A robot vacuum cleaner's bumper slides back 4 mm at a knock and has to return by itself. This is the left of its two return springs.

Datum: centre of the fixing boss's top face; x outward, y rearward, z up.

- Boss 5.6 mm across, for a 2.6 mm screw. A fixed block beside it, 3.6 mm inboard, runs from y 4 to 9.5 and stands 1.2 mm high.
- The bumper's post is 3.6 mm across, at x 30.5, from z −7.7 to −0.1. Its rear face rests at y 5 and moves to y 9.
- The floor below is at z −7.8.
- Push the post forwards with at least 0.3 N at rest and at most 1.5 N at full travel, so that light touches register.
- Many thousand strokes, no upkeep; 100,000 a year.

A coil spring would need a guide and a seat at each end. A leaf needs one screw and touches the post directly, so I stamp it from hard 301 strip, 0.25 mm thick.

The foot lies flat under the screw, 7 mm wide, and its inner edge bears on the block so that it can't turn. At y 8.5 it bends down into a flange. From there the blade, 4.5 mm high, runs outward and leans 8 degrees forward to meet the post at y 5. Its lower edge stays 1.3 mm above the floor.

With 27 mm of free length the rate is 3EI/L³ = 0.17 N/mm. It is drawn as it sits; the die bends the blade 6 degrees further, which is 2.6 mm at the post. So it pushes with 0.45 N at rest and 1.1 N after 4 mm. The root then sees about 650 MPa, well within hard 301. Both bends have an inner radius of six thicknesses.

CAD program (FreeCAD, mm):

```python
"""Bumper spring left."""

import math
import FreeCAD as App
import Part
from FreeCAD import Vector

CLEAR_D = 2.9
GUIDE_X = 35.5
ARM_END_Y = -89
LEAF_T = 0.25
LEAF_W = 4.5
LEAF_SCREW = (5, -94)
LEAF_ANGLE = 8
LEAF_FOOT = 7
POST_D = 3.6


def sin(angle):
    return math.sin(math.radians(angle))


def cos(angle):
    return math.cos(math.radians(angle))


def tan(angle):
    return math.tan(math.radians(angle))


def polar(radius, angle):
    return Vector(radius * cos(angle), radius * sin(angle), 0)


def strip_section(thickness, start, heading, legs):
    """The side view of a bent strip. legs: straight lengths and (angle, inner radius) in turn, along the face on its right."""
    at = Vector(start[0], start[1], 0)
    first = at, at + polar(thickness, heading + 90)
    right, left = [], []
    for leg in legs:
        spots = at, at + polar(thickness, heading + 90)
        if isinstance(leg, tuple):
            angle, radius = leg
            centre = at + polar(radius + thickness if angle > 0 else -radius, heading + 90)
            for side, spot in zip((right, left), spots):
                arc = [centre + App.Rotation(Vector(0, 0, 1), angle * share).multVec(spot - centre) for share in (0, 0.5, 1)]
                side.append(Part.Arc(*arc).toShape())
            at = centre + App.Rotation(Vector(0, 0, 1), angle).multVec(at - centre)
            heading += angle
        else:
            step = polar(leg, heading)
            for side, spot in zip((right, left), spots):
                side.append(Part.LineSegment(spot, spot + step).toShape())
            at = at + step
    end = Part.LineSegment(at, at + polar(thickness, heading + 90)).toShape()
    return Part.Face(Part.Wire(right + [end] + left[::-1] + [Part.LineSegment(first[1], first[0]).toShape()]))


def leaf_legs():
    """How far the flange stands from the screw, and the legs of flange and blade."""
    bend_r, root = 6 * LEAF_T, 2
    reach = GUIDE_X - LEAF_SCREW[0] - LEAF_FOOT / 2 - root - bend_r * sin(LEAF_ANGLE)
    foot = ARM_END_Y - POST_D / 2 - LEAF_SCREW[1] + POST_D / 2 / cos(LEAF_ANGLE) + reach * tan(LEAF_ANGLE) + bend_r * (1 - cos(LEAF_ANGLE))
    return foot, [LEAF_FOOT / 2 + foot - bend_r, (-90, bend_r), LEAF_W + 0.5], [root, (-LEAF_ANGLE, bend_r), reach + 2.5]


def make_bumper_spring_left():
    """A foot under the screw, a flange bent down from it, and the blade that presses on the bumper's arm."""
    foot, flange, blade = leaf_legs()
    half, top = LEAF_FOOT / 2, flange[1][1] + 0.5

    # The flange's section stands in the YZ plane
    section = strip_section(LEAF_T, (-half, 0), 0, flange)
    section.Placement = App.Placement(Vector(-half, 0, 0), App.Rotation(Vector(1, 1, 1), 120))
    spring = section.extrude(Vector(LEAF_FOOT, 0, 0))

    section = strip_section(LEAF_T, (half, foot), 0, blade)
    section.translate(Vector(0, 0, -top - LEAF_W))
    spring = spring.fuse(section.extrude(Vector(0, 0, LEAF_W))).removeSplitter()

    return spring.cut(Part.makeCylinder(CLEAR_D / 2, LEAF_T + 1, Vector(0, 0, -0.5)))


result = make_bumper_spring_left()
Part.show(result)
```
